- Encloses the hub of a four-finger fruit gripper and holds the lower half of each finger root. 200 a year.
- Datum: the wrist's top face, on the tool axis; x points to one finger.
- Four root axes, 90° apart, pass 26 mm out at height 26.5, rising outward at 30°. The palm piece meets the cover in planes along them.
- Each finger has a 17 × 13 mm oval neck with a flange 5 mm behind that point. A bulge below the axis is 27 wide and 11.5 deep, corners 7, starting 2 mm behind the point. Pinch both by 0.15 mm a side.
- The flanges push the cover outward and up.
- Inside stands a manifold of 54 mm diameter.
- Below: an O-ring, 72 × 2.5 mm, in a groove 1.7 deep, to be squeezed by a fifth. The wrist has two flats, 86 mm apart, at 45° and 225°.
- Stay within a 105 mm circle. Juice, rinsing, food contact.

Four sloping notches and a foot that turns inward would lock this shape into a simple mould. For 200 a year I print it in clear food-contact resin, skirt down, with a skirt wall of about 2 to 3 mm.

No screw holds it. The flanges press its lips up against the palm piece, and a collar of 54.6 mm bore centres it on the manifold with 0.3 mm a side for print error. The foot stays 0.3 mm clear of the wrist, so a tall print can't stop the palm piece from seating. That gap and the 1.7 mm groove leave 2 mm for the 2.5 mm cord, the fifth of squeeze asked for. The foot is 2.5 mm thick and reaches in to 71 mm, to cover the ring.

Neck and bulge recesses are cut 0.15 mm a side small. The lips also hold the fingers before the palm piece goes on, so cover and fingers lift off together. The skirt is 92 mm across, comes down straight to its foot over the wrist's flats, and carries four wedge lugs.

CAD program (CadQuery, mm):

```python
"""Cover. Printed in a clear resin for food contact, washed and post-cured."""

import math
import cadquery as cq

FINGERS = 4
HUB_CLOCK = 45  # the fingers stand on the wrist's diagonals
ROOT_RISE = 30  # of a root's axis over the level, and the lean of every face that is square to it
ROOT_R, ROOT_Z = 26, 26.5  # where a root's axis leaves the palm piece
NECK_W, NECK_H = 17, 13
LIP_T = 5  # of the palm piece, in front of the flange
BULGE_W, BULGE_H, BULGE_CORNER = 27, 11.5, 7
BULGE_FROM = -2
PINCH = 0.15  # of neck and bulge in their notches, and of the cover's lip between flange and bulge: it holds a finger and leaves no crevice
PALM_Z = 35
POCKET_Z, POCKET_CORNER = 32.6, 8
COVER_D, COVER_FOOT_D, COVER_WALL = 92, 82, 2
COVER_GAP = 0.3  # over the wrist: the flanges press the cover up to the palm piece, so a tall print can't keep that piece from seating
COVER_WIDEST_Z, COVER_FLANK, COVER_SHOULDER, COVER_TOP = 4, (44, 8.5), (36.5, 17), (25, 27.5)  # radius, height
LUG_TIP, LUG_TOP, LUG_FOOT = (47, 15.5), (36, 17.5), (43, 8)  # one between each two fingers
LUG_TIP_W, LUG_ROOT_W, LUG_EDGE = 11.5, 17, 0.6
SHOULDER_ROUND, LUG_SUNK = 25, 2
COLLAR_Z, PRINT_PLAY = 8, 0.3  # the collar centres the cover on the manifold
SKIRT_ROOF_Z = 13
APRON_FOOT, APRON_TOP, APRON_ANGLE = 44, (45.7, 3.2), 70  # the round edge comes down straight over the wrist's flats
SOLE_BORE, SOLE_T = 71, 2.5  # the skirt's foot turns inward, and lies on its seal
MANIFOLD_D = 54
RISE = math.radians(ROOT_RISE)
ROOT = cq.Plane(origin=(ROOT_R, 0, ROOT_Z), xDir=(0, 1, 0), normal=(math.cos(RISE), 0, math.sin(RISE)))  # z out along the root, y to the gripping side
NOTCH_W, NOTCH_H = NECK_W - 2 * PINCH, NECK_H - 2 * PINCH


def face_radius(along, z):
    """How far from the tool axis, at height z, the face lies that is square to a root, so far along it."""
    return ROOT_R + along / math.cos(RISE) - (z - ROOT_Z) * math.tan(RISE)


def turned(body, angle):
    """The body, turned about the tool axis"""
    return body.rotate((0, 0, 0), (0, 0, 1), angle)


def pocket(bottom):
    """The hollow of palm piece and cover, whose four flat sides press on the flanges"""
    grow = (POCKET_Z - bottom) * math.tan(RISE)
    side = 2 * face_radius(-LIP_T, bottom)
    section = cq.Sketch().rect(side, side).vertices().fillet(POCKET_CORNER + grow)
    return cq.Workplane("XY").workplane(offset=bottom).placeSketch(section).extrude(POCKET_Z - bottom, taper=ROOT_RISE)


def lug():
    """One of the cover's four wedges, on the +x side."""
    back = LUG_TOP[0] - LUG_SUNK
    plan = (
        cq.Workplane("XY")
        .polyline([(back, -LUG_ROOT_W / 2), (LUG_TIP[0], -LUG_TIP_W / 2), (LUG_TIP[0] + 1, 0), (LUG_TIP[0], LUG_TIP_W / 2), (back, LUG_ROOT_W / 2)])
        .close()
        .extrude(PALM_Z)
    )
    return (
        cq.Workplane("XZ")
        .polyline([LUG_TIP, LUG_TOP, (back, LUG_TOP[1] - LUG_SUNK / 2), (LUG_FOOT[0] - LUG_SUNK, LUG_FOOT[1]), LUG_FOOT])
        .close()
        .extrude(LUG_ROOT_W, both=True)
        .intersect(plan)
        .edges()
        .fillet(LUG_EDGE)
    )


def apron():
    """The straight stretch of the cover's lower edge, on the +x side."""
    edge = (
        cq.Workplane("XZ")
        .polyline([(SOLE_BORE / 2, COVER_GAP), (APRON_FOOT, COVER_GAP), APRON_TOP, (SOLE_BORE / 2, APRON_TOP[1])])
        .close()
        .revolve(APRON_ANGLE, (0, 0), (0, 1))
    )
    return turned(edge, -APRON_ANGLE / 2)


bore = MANIFOLD_D / 2 + PRINT_PLAY
collar = bore + COVER_WALL
inset = COVER_WALL * math.sqrt(2)

# The round body, its shoulder rounded in the profile
shoulder = cq.Vector(*COVER_SHOULDER)
below = (shoulder - cq.Vector(*COVER_FLANK)).normalized()
above = (cq.Vector(*COVER_TOP) - shoulder).normalized()
setback = SHOULDER_ROUND * math.tan(below.getAngle(above) / 2)
round_from = shoulder - below * setback
round_to = shoulder + above * setback
cover = (
    cq.Workplane("XZ")
    .moveTo(COVER_FOOT_D / 2, COVER_GAP)
    .threePointArc((COVER_D / 2, COVER_WIDEST_Z), COVER_FLANK)
    .lineTo(round_from.x, round_from.y)
    .tangentArcPoint((round_to.x, round_to.y), relative=False)
    .lineTo(*COVER_TOP)
    .lineTo(0, COVER_TOP[1])
    .lineTo(0, COVER_GAP)
    .close()
    .revolve(360, (0, 0), (0, 1))
)
for k in range(FINGERS):
    cover = cover.union(turned(lug(), 45 + 360 / FINGERS * k))
for k in range(2):
    cover = cover.union(turned(apron(), 90 - HUB_CLOCK + 180 * k))

# The top falls inward along the four roots
top = PALM_Z + 1
half = ROOT_R + (top - ROOT_Z) / math.tan(RISE)
valley = (
    cq.Workplane("XZ")
    .polyline([(0, ROOT_Z - ROOT_R * math.tan(RISE)), (half, top), (-half, top)])
    .close()
    .extrude(COVER_D, both=True)
)
cover = cover.cut(valley.intersect(turned(valley, 90)))

# Notches for the fingers' bulges and necks
bulge = (
    cq.Workplane(ROOT)
    .workplane(offset=BULGE_FROM + PINCH)
    .placeSketch(cq.Sketch().rect(BULGE_W - 2 * PINCH, 2 * (BULGE_H - PINCH)).vertices().fillet(BULGE_CORNER - PINCH))
    .extrude(COVER_D / 4)
)
neck = cq.Workplane(ROOT).slot2D(NOTCH_W, NOTCH_H).extrude(LIP_T + 1, both=True)
for k in range(FINGERS):
    cover = cover.cut(turned(bulge, 360 / FINGERS * k))
for k in range(FINGERS):
    cover = cover.cut(turned(neck, 360 / FINGERS * k))

# Inside
cover = cover.cut(pocket(0).intersect(cq.Workplane("XY").circle(bore).extrude(POCKET_Z)))
sole = COVER_GAP + SOLE_T
hollow = (
    cq.Workplane("XZ")
    .polyline([
        (0, 0), (SOLE_BORE / 2, 0), (SOLE_BORE / 2, sole), (COVER_FOOT_D / 2, sole), (COVER_D / 2 - inset, COVER_WIDEST_Z), (COVER_FLANK[0] - inset, COVER_FLANK[1]),
        (COVER_SHOULDER[0] - 1, SKIRT_ROOF_Z), (collar, SKIRT_ROOF_Z), (collar, COLLAR_Z), (bore + 1, COLLAR_Z), (bore - 1, COLLAR_Z + 2), (0, COLLAR_Z + 2),
    ])
    .close()
    .revolve(360, (0, 0), (0, 1))
)
cover = cover.cut(hollow)

result = cover
```
